A vacuum robot's main roller carries two flexible wipers that flick dirt off hard floors at 1,200 rpm. Sizes are radii from the roller's axis. The core is 12 mm in radius and 139.5 mm long, with a T-shaped slot along it: 4 mm wide from 7.5 to 9.9 mm, then 2 mm wide to the surface. Flanges close both ends of the slot after fitting. The floor lies 19 mm from the axis, and the surrounding tunnel has a radius of 20.5 mm. Below the axis, the roller reaches the floor through the mouth of a guard, whose edges stand 20 mm from the axis. When the roller jams, its drive can push up to 0.13 N m against one wiper. Hair, grit and damp are normal. The wipers must touch the floor lightly along their whole length, and 120,000 are used each year.

The section is the same from end to end, so it is extruded in TPE and cut to 139.3 mm, just short of the core. No mould is needed for it.

Its tip stands at 19.4 mm, so it wipes 0.4 mm into the floor line and still passes the tunnel with 1.1 mm to spare, and the edges of the guard's mouth with 0.6 mm. Above the core, 7.4 mm of blade is free to bend. It tapers from 1.8 mm thick near the core to 1 mm at the tip, which moves the bend outward from the core.

In a jam the tip sees 0.13 / 0.0194 = 6.7 N and folds over. The foot, 3.8 mm wide and 2.2 mm high, sits behind a slot mouth of 2 mm, so a shoulder of 0.9 mm on each side holds the blade. About 0.1 mm of play lets it slide in from the end, where the flanges then trap it without glue.

The model, in FreeCAD:

```python
"""Roller blade."""

import FreeCAD as App
import Part
from FreeCAD import Vector

ROLLER_R = 19.4
ROLLER_Y = (-71, 68.5)
CORE_R = 12
CORE_SLOT_R = 7.5


def blade_section():
    r = CORE_SLOT_R + 0.1
    half = [(r, 1.9), (r + 2.2, 1.9), (r + 2.2, 0.9), (CORE_R + 0.5, 0.9), (ROLLER_R, 0.5)]
    return [*half, *[(u, -v) for u, v in half[::-1]]]


z0, z1 = ROLLER_Y[0] + 0.1, ROLLER_Y[1] - 0.1
points = [Vector(x, y, z0) for x, y in blade_section()]
outline = Part.Face(Part.makePolygon(points + points[:1]))
blade = outline.extrude(Vector(0, 0, z1 - z0))

result = blade
Part.show(result)
```
